Four straight struts, leaning outward by 19.3° from upright, join a drone's body to its ground skids; 160 are needed a year, for use in rain and wet clay. Each stands between the floors of two sockets 592.4 mm apart, the upper 38 mm deep and the lower 24 mm, and passes through two collars 37 mm long; all are slit bores of 20.1 mm that screws pinch shut. When one side lands first, a strut takes 440 N straight up from the ground, acting on its axis 12 mm beyond its lower end.

The strut leans, so the ground's push bends it most where it enters the upper socket. That point is 566 mm along the strut from the load, which gives a sideways lever of 566 x sin 19.3° = 187 mm and a moment of 82 N m. I count on no help from the collars.

For a 20 mm tube in 6061-T6, with 240 MPa yield, the wall decides. At 1 mm the bending stress is 305 MPa and it fails. At 1.5 mm it is 219 MPa, about 224 with the push along the tube. A 2 mm wall would bring 178 MPa but add 30% to the mass of 139 g.

So the leg is 20 x 1.5 mm drawn tube, sawn to 592.4 mm and anodised against wet clay. It has no holes, since every neighbour grips it from outside and a hole would weaken it.

The part in build123d (millimetres):

```python
"""Leg."""

import math
from build123d import *

CUT = Mode.SUBTRACT
ARM_Z = 643  # arm axes above the floor
BELLY_Z = -46
LEG_D = 20
LEG_WALL = 1.5
LEG_SPLAY = 19.3
FOAM_D = 38
SKID_Z = FOAM_D / 2
LEG_SOCKET_FLOOR = 8
TEE_FLOOR = 12


def cos(a):
    return math.cos(math.radians(a))


LEG_L = (ARM_Z + BELLY_Z - SKID_Z) / cos(LEG_SPLAY) - TEE_FLOOR - LEG_SOCKET_FLOOR


def annulus(inner, outer):
    with BuildSketch() as outline:
        Circle(outer)
        Circle(inner, mode=CUT)
    return outline.sketch


d = LEG_D
wall = LEG_WALL
length = LEG_L

with BuildPart() as tube:
    extrude(annulus(d / 2 - wall, d / 2), length)

result = tube.part
```
